A pool robot is lifted by a two-skin bow handle, and this is the skin that the fingers pull on, with 250 N upward at x = 0, y = -173 (x from the middle, y toward the tail, z from the floor). Its feet stand on the shell at z = 220, where 4.2 mm screws come up at (±127, -90), (±126, -107) and (±125, -124) into bosses of the upper skin that end at z = 223, the one at (127, -90) with the stub of that skin's sprue on its end, at (130.2, -90); the joint with that skin runs from (±117, -78, 238) and (±147, -76, 224) at the roots to (0, -157, 258.5) and (0, -189, 253.5) in the middle, and two more of its bosses end at (±22, -171, 250) for 2.9 mm screws. It gets wet, hot and chlorinated, and 40,000 are made a year.

The lift enters here, so this skin should be stiff, and stay so when wet. PBT with 30 % glass takes up little water; it is injection moulded with a 3 mm wall.

The section is an open trough, about 12 mm deep in the middle. It deepens toward the roots, where the feet cut it off level at z = 220 and take the bending. Its rounded underside suits the fingers, and the upper skin closes it into a tube.

Each foot is a flat 3 mm plate that fills the gap from z = 220 to 223. The root screws clamp it between shell and upper skin, so it needs only 4.6 mm clearance holes and no thread. A dimple in the top of the foot at +x, 4.6 mm wide and 0.7 mm deep, takes the stub of the upper skin's sprue, so that the boss that carries it sits flat. A wall closes each root toward the tail.

Two bosses in the grip rise to z = 250. They are counterbored 6.6 mm from below to leave 2 mm under the screw head, so no head meets the hand.

The part in build123d (millimetres):

```python
"""Handle bottom."""

import math
from functools import cache
from build123d import *

CUT = Mode.SUBTRACT
SIDES = (1, -1)  # left, right
WALL = 3
DRAFT = 1.0
FAR = 600
CLEAR = {2.9: 3.2, 3.5: 3.9, 4.2: 4.6}
SEAT_Z = 220
HANDLE = [((117, -78, 238), (147, -76, 224), 22), ((114, -99, 238.5), (144, -107, 224), 21), ((108, -122, 242), (138, -139, 226.5), 17),
          ((98, -141, 248), (122, -168, 235.5), 13),
          ((78, -152, 253), (95, -181, 244), 12), ((42, -156, 257), (50, -188, 251.5), 12), ((0, -157, 258.5), (0, -189, 253.5), 12)]
HANDLE_FOOT = [(119, -79.5), (144.5, -78.5), (141.5, -106), (134, -133), (124, -132), (118, -123), (118.5, -100)]
ROOT_SCREWS, GRIP_SCREWS, GRIP_Z = [(127, -90), (126, -107), (125, -124)], [(22, -171)], 250
TOP_GATE = (ROOT_SCREWS[0][0] + 3.2, ROOT_SCREWS[0][1])


def slope(degrees):
    return math.tan(math.radians(degrees))


def both(points):
    """The points and their mirror images across the middle."""
    return [(s * p[0], *p[1:]) for p in points for s in SIDES]


def room(x=(-FAR, FAR), y=(-FAR, FAR), z=(-FAR, FAR)):
    """A box between the given limits, endless where none are given."""
    (x0, x1), (y0, y1), (z0, z1) = sorted(x), sorted(y), sorted(z)
    return Solid.make_box(x1 - x0, y1 - y0, z1 - z0, Plane((x0, y0, z0)))


def peg(d, z0, z1, at=(0, 0), draft=DRAFT):
    """A round boss or hole, d across at z0, that narrows toward z1."""
    length, plane = abs(z1 - z0), Plane((*at, z0), x_dir=(1, 0, 0), z_dir=(0, 0, z1 - z0))
    return Solid.make_cone(d / 2, d / 2 - length * slope(draft), length, plane) if draft else Solid.make_cylinder(d / 2, length, plane)


def rod(d, z0, z1, at=(0, 0)):
    return peg(d, z0, z1, at, 0)


def drafted(face, z0, z1, draft=DRAFT):
    """A plan outline, true at z0, drawn toward z1 with draft."""
    face = face if face.normal_at().Z > 0 else -face
    up = (0, 0, abs(z1 - z0))
    solid = Solid.extrude_taper(face, up, draft) if draft else Solid.extrude(face, up)
    return Pos(0, 0, z0) * (solid if z1 > z0 else solid.mirror(Plane.XY))


def plan(points, r=0):
    face = Face(Wire.make_polygon(points))
    return face.fillet_2d(r, face.vertices()) if r else face


def pair(solid):
    return [solid, solid.mirror(Plane.YZ)]


def handle_arcs(rise, wall=0):
    """Control points across the handle at each station, above (1) or below (-1) the joint of its skins, outside or one wall further in."""
    arcs = []
    for inner, outer, depth in [*HANDLE, *[((-a[0], *a[1:]), (-b[0], *b[1:]), d) for a, b, d in HANDLE[-2::-1]]]:
        way, up = (Vector(outer) - Vector(inner)).normalized(), Vector(0, -0.04, rise)
        a, b = Vector(inner) + way * wall + up * 0.1, Vector(outer) - way * wall * (1.1 if rise > 0 else 1.3) + up * 0.1
        swell = [(0.03, 7), (0.5, 8), (0.97, 6.5)] if rise > 0 else [(0.03, 1.15 * depth), (0.35, 1.45 * depth), (0.88, 0.55 * depth)]
        arcs.append([a, *[a + (b - a) * t + up * (h - 1.2 * wall) for t, h in swell], b])
    return arcs


def handle_tube(sides):
    """The solid between curves, given by their control points at each station, that follow each other round its section."""
    steps = [(b[0] - a[0]).length + (b[-1] - a[-1]).length for a, b in zip(handle_arcs(1), handle_arcs(1)[1:])]
    faces = [Face(Wire([Edge.make_bezier(*rows[k]) for rows in sides])) for k in (0, -1)]
    for rows in sides:
        rates = [[(q - p) / sum(steps[max(k - 1, 0):k + 1]) for p, q in zip(rows[max(k - 1, 0)], rows[min(k + 1, len(steps))])] for k in range(len(rows))]
        faces += [Face.make_bezier_surface([rows[k], [p + r * (h / 3) for p, r in zip(rows[k], rates[k])], [p - r * (h / 3) for p, r in zip(rows[k + 1], rates[k + 1])],
                                            rows[k + 1]]) for k, h in enumerate(steps)]
    return Solid(Shell(faces))


def handle_skin(rise):
    """One skin of the handle, and the walls that close its roots."""
    outside, inside = handle_arcs(rise), handle_arcs(rise, WALL)
    shell = handle_tube([outside, [[a[-1], b[-1]] for a, b in zip(outside, inside)], [b[::-1] for b in inside], [[b[0], a[0]] for a, b in zip(outside, inside)]])
    root, onward = handle_arcs(rise, WALL / 2)[0], Vector(-0.25, -2, 0)
    root = [p + Vector(0, -0.04, rise) * 0.2 for p in root]
    end = Solid.extrude(Face(Wire([Edge.make_bezier(*root), Edge.make_line(root[-1], root[0])])), onward)
    return [shell, *pair(end)]


def in_wall(skin, at):
    """The plane in the middle of a skin's wall above or below a point of the plan."""
    hits = skin.find_intersection_points(Axis((*at, 0), (0, 0, 1)))
    return Plane((hits[0][0] + hits[-1][0]) / 2, z_dir=hits[-1][1])


@cache
def make_handle_bottom():
    shell, *ends = handle_skin(-1)
    with BuildPart() as bottom:
        add(shell)
        add([*ends, *pair(drafted(plan(HANDLE_FOOT), SEAT_Z, SEAT_Z + WALL, 0)),
             *[s for at in GRIP_SCREWS for s in pair(peg(11, GRIP_Z, 230, at, -1).split(in_wall(shell, at), Keep.TOP))]])
        add([room(z=(0, SEAT_Z)), rod(4.6, SEAT_Z + WALL - 0.7, SEAT_Z + WALL + 0.1, TOP_GATE), *[rod(CLEAR[4.2], SEAT_Z - 1, SEAT_Z + 3, at) for at in both(ROOT_SCREWS)],
             *[peg(6.6, GRIP_Z - 2, 230, at, -1).fuse(rod(CLEAR[2.9], GRIP_Z - 3, GRIP_Z + 1, at)) for at in both(GRIP_SCREWS)]], mode=CUT)
    return bottom.part


result = make_handle_bottom()
```
